The fork carriage hangs under a rotary actuator, and this arm joins the two. It carries 19 kN of load and carriage, turns them with 1,900 N m, and passes 46 kN sideways from a bearing cup.

Datum: the swivel axis, y toward the forks, in mm.

- Actuator flange above: 79.9 spigot, 8 long; eight M16 threads on a 124 circle, the first at 22.5°.
- Bearing cup round the flange: 230 outside, eight M10 threads on a 190 circle, the first at 0°. The middle of its bearing, where the 46 kN acts, is 38 above your upper face.
- Carriage spine: an upright steel plate 300 wide, rear face at y 123, to be welded to you.
- A second arm, its underside 345 above your upper face, must be held in line with yours during welding.
- A 5 mm sensor cable comes down the actuator's hollow shaft and must return upward outside the cup.

200 a year.

Everything meets this arm on flat faces, so it is a flat plate: S355, 25.4 mm thick, cut to outline and bored. If the whole 19 kN hung from the axis, 123 mm from the weld, it would bend the plate there with 2.3 kN m. The cup's 46 kN acts 51 mm above the plate's middle and adds 2.3 kN m the same way. On a section 260 × 25.4 mm the two make 167 MPa, and the sideways force itself adds 7. S355 of this thickness yields at 345 MPa, about twice that.

The back is a 130 mm radius round the cup's 115. The front is cut straight at y 123 and gives the spine a 260 mm weld.

An 80 mm bore centres the arm on the spigot. Eight 17.5 mm holes take the M16 screws; at 62 mm radius the torque puts 3.8 kN on each. Eight 11 mm holes hold the cup, with play enough for the flange to centre it. Two 12 mm holes at (±108, 98) take rods that line up both arms for welding. The cable returns through an 18 mm hole at (80, 103), just outside the cup.

CAD program (FreeCAD, mm):

```python
"""Lower arm."""

import math
import FreeCAD as App
import Part
from FreeCAD import Vector

T25 = 25.4
CLEAR = {3: 3.4, 4: 4.5, 6: 6.6, 8: 9, 10: 11, 12: 13.5, 16: 17.5, 20: 22}  # ISO 273 medium
ARM_HOLE = (80, 103)
OUTPUT_PCD = 124
CUP_PCD = 190
CUP_SCREWS = 8
OUTPUT_SPIGOT = 80
ARM_JIG_HOLES = [(-108, 98), (108, 98)]
SPINE_R = 123


def ring(pcd, n, start=0):
    return [(pcd / 2 * math.cos(a), pcd / 2 * math.sin(a)) for a in (math.radians(start + 360 * k / n) for k in range(n))]


def bore(shape, d, z0, z1, points=((0, 0),)):
    return shape.cut([Part.makeCylinder(d / 2, z1 - z0, Vector(x, y, z0)) for x, y in points])


def swivel_arm(inside):
    arc = Part.Arc(Vector(-130, 0, 0), Vector(0, -130, 0), Vector(130, 0, 0)).toShape()
    sides = Part.makePolygon([
        Vector(130, 0, 0),
        Vector(130, SPINE_R, 0),
        Vector(-130, SPINE_R, 0),
        Vector(-130, 0, 0),
    ])
    arm = Part.Face(Part.Wire([arc] + sides.Edges)).extrude(Vector(0, 0, T25))
    arm = bore(arm, inside, 0, T25)
    return bore(arm, 12, 0, T25, ARM_JIG_HOLES)  # hold the two arms for welding; their seats are then bored in line


arm = swivel_arm(OUTPUT_SPIGOT)
arm = bore(arm, CLEAR[16], 0, T25, ring(OUTPUT_PCD, 8, 22.5))
arm = bore(arm, CLEAR[10], 0, T25, ring(CUP_PCD, CUP_SCREWS))
arm = bore(arm, 18, 0, T25, [ARM_HOLE])

result = arm
Part.show(result)
```
